Two drives on our palletizing robot each have a spur pinion shrunk on a gearbox shaft. We want one end piece that fits both and keeps the pinion on if the shrink fit ever creeps. That makes 400 a year.

Distances count from the pinion's outer end face and the shaft's axis.
- Shaft ends lie 1 mm inside that face, each with a central M8 thread, 19 mm deep.
- Each pinion's inner end sits against a shoulder on its shaft.
- The pinions' bores are 40 and 28 mm. The larger key reaches 23 mm from the axis.
- At one drive, the tips of a rack pass 27 mm from the axis and stick out 3 mm past the face.
- A wall lies 17 mm beyond the face at both drives.

Straight teeth give no steady axial force. Expect vibration, reversals and grease.

The rack decides the diameter. Its tips pass at 27 mm, so a disc of 48 mm clears them by 3 mm. The same disc still overlaps the 40 mm bore by 4 mm all round and covers the key, so one size serves both pinions.

Since the shaft ends 1 mm short, the disc bears on the pinion and not on the shaft, and the screw really clamps.

It is 8 mm thick, which leaves 9 mm to the wall. A cap head would use up 8 of those, so the screw is countersunk: a 9 mm hole opens to 17.9 mm at the outer face, and the head lies flush. Vibration and reversals could work the screw loose, so it goes in with medium thread lock, on threads cleaned of grease.

The disc is turned from C45 bar, complete with bore, countersink and 0.5 mm chamfers. It has no feature that needs a second machine.

The model, in OpenSCAD:

```openscad
// Pinion retainer.

$fn = 96;

CLEAR = 9;  // M8
LEAD_IN = 0.5;
WASHER_D = 48;
WASHER_T = 8;
COUNTERSINK = 17.92;

// Sharp edges are chamfered.
outside = [
    [WASHER_D / 2 - LEAD_IN, 0],
    [WASHER_D / 2, LEAD_IN],
    [WASHER_D / 2, WASHER_T - LEAD_IN],
    [WASHER_D / 2 - LEAD_IN, WASHER_T]
];

inside = [
    [COUNTERSINK / 2, WASHER_T],
    [CLEAR / 2, WASHER_T - (COUNTERSINK - CLEAR) / 2],
    [CLEAR / 2, LEAD_IN],
    [CLEAR / 2 + LEAD_IN, 0]
];

rotate_extrude()
    polygon(concat(outside, inside));
```
